At each end of a 16 mm round rail, something soft must stop a rolling bridge before it strikes the rail's bracket. Measure along the rail from the bracket's inner face. In its last working position the bridge's leg stands 6 mm away, and it may overrun by 1 mm before it touches. The leg is a flat steel flange with a 19 mm hole around the rail. On the right leg's rear flange a home switch stands 4.2 mm proud and faces the bracket; it must not strike either. The bracket reaches only 12 mm from the rail's axis at the top and on the outer side, and nothing should stick out past it. The bridge weighs 23 kg and moves at 50 mm/s; its motor can then keep pushing with 122 N, shared by two rails. The air is warm and damp. Four per machine make 480 a year.

Six millimetres of room less 1 mm of overrun gives a ring 5 mm thick. Its bore is 16.2 mm, an easy slide over the rail, and its outside is 24 mm, level with the bracket's edges.

The leg has a 19 mm hole, so only the ring from 19 to 24 mm carries load. That is 169 mm², and half the motor's push, 61 N, makes 0.36 MPa, which is light for rubber. The blow itself is small: ½ × 23 × 0.05² = 0.03 J over two rings.

The squeeze decides the rubber's hardness, because the home switch has only 5 − 4.2 = 0.8 mm left when the leg touches the ring. At 80 Shore A, about 9 MPa, the ring's stiffness is 9 × 169 / 5 = 304 N/mm. Blow and push together, ½ × 304 × s² = 14.4 + 61 × s in N·mm, squeeze it by 0.57 mm, and the switch stays clear. At 60 Shore A, about 3.6 MPa, the squeeze would be 1.2 mm, and the switch would strike the bracket.

A plain ring can be cut from 5 mm NBR sheet of 80 Shore A, measured to be no thinner than 4.9 mm, without a mould, and the sheet's own thickness sets the stop. It is glued to the bracket so that it cannot wander along the rail.

The part in CadQuery (millimetres):

```python
"""Row bumper."""

import cadquery as cq

ROW_PITCH = 80
ROWS = [(k - 2.5) * ROW_PITCH for k in range(6)]
HEAD_Y = ROWS[-1]
OVERRUN = 1
FRAME_Y = 316
RAIL_D = 16
LEG_D = 220

ROW_BUMPER_T = FRAME_Y - HEAD_Y - LEG_D / 2 - OVERRUN
bore = RAIL_D + 0.2
d = 24
t = ROW_BUMPER_T

result = cq.Workplane("XY").circle(d / 2).circle(bore / 2).extrude(t)
```
